Design the piece that keeps a ball bearing's inner ring on its tube, in the turning joint of a phone stand.

Datum: the joint's axis and the ring's lower face, heights positive upward.

- Ring: bore 20, outside about 23.8. The shield and outer ring beyond it must stay free.
- Tube inside the ring: it ends 0.1 above the datum. It has three pilot holes for 2 mm thread-forming screws at radius 7.5, at 90°, 210° and 330°.
- A fixed post of radius 4.75 passes up the middle while this piece turns round it.
- A fixed boss lies 4 below the datum; the screw heads, 1.7 high, must clear it too.
- Load: 0.6 N m of tipping, about 28 N on one side of the ring.
- Indoors, 200,000 a year.

The piece is a flat ring 1.7 mm thick with three 2.3 mm holes. With 1.7 mm screw heads below, it uses 3.4 of the 4 mm down to the fixed boss.

Its outside radius of 11.5 covers the bearing's inner ring from 10 to 11.5 and stays 0.4 short of that ring's edge, so it can't drag on the shield. Its bore radius of 5 clears the fixed post by 0.25 mm. As the tube ends 0.1 mm above the ring's face, this piece meets the ring first and clamps it; the screws then bend it through that gap until it touches the tube too.

It stays under screw load for life, so it is acetal, which creeps less than ABS and runs quietly should it touch the post. With 28 N acting 3.25 mm outside the screws, over 10 mm of its width, the stress is 91/4.8 = 19 MPa. It is moulded in one half of the tool, under a flat plate. The lower outer edge has a 0.4 mm chamfer.

The model, in FreeCAD:

```python
"""Inner retainer. z = 0 is its own lower face, 1.7 below the datum; its top bears on the bearing's ring."""

import math
import FreeCAD as App
import Part
from FreeCAD import Vector

screw_hole = 2.3
inner_screw_r = 7.5
retainer_t = 1.7


def polar(r, *angles):
    return [(r * math.cos(math.radians(a)), r * math.sin(math.radians(a))) for a in angles]


inner_screws = polar(inner_screw_r, 90, 210, 330)


def holes(shape, d, depth, spots):
    """Round holes up from z = 0."""
    return shape.cut([Part.makeCylinder(d / 2, depth, Vector(x, y, 0)) for x, y in spots])


def spin(*corners):
    """Revolves a section (radius, z) about z."""
    points = [Vector(r, 0, z) for r, z in corners]
    section = Part.Face(Part.makePolygon(points + points[:1]))
    return section.revolve(Vector(0, 0, 0), Vector(0, 0, 1), 360)


part = spin((5, 0), (11.1, 0), (11.5, 0.4), (11.5, retainer_t), (5, retainer_t))
part = holes(part, screw_hole, retainer_t, inner_screws)

result = part
Part.show(result)
```
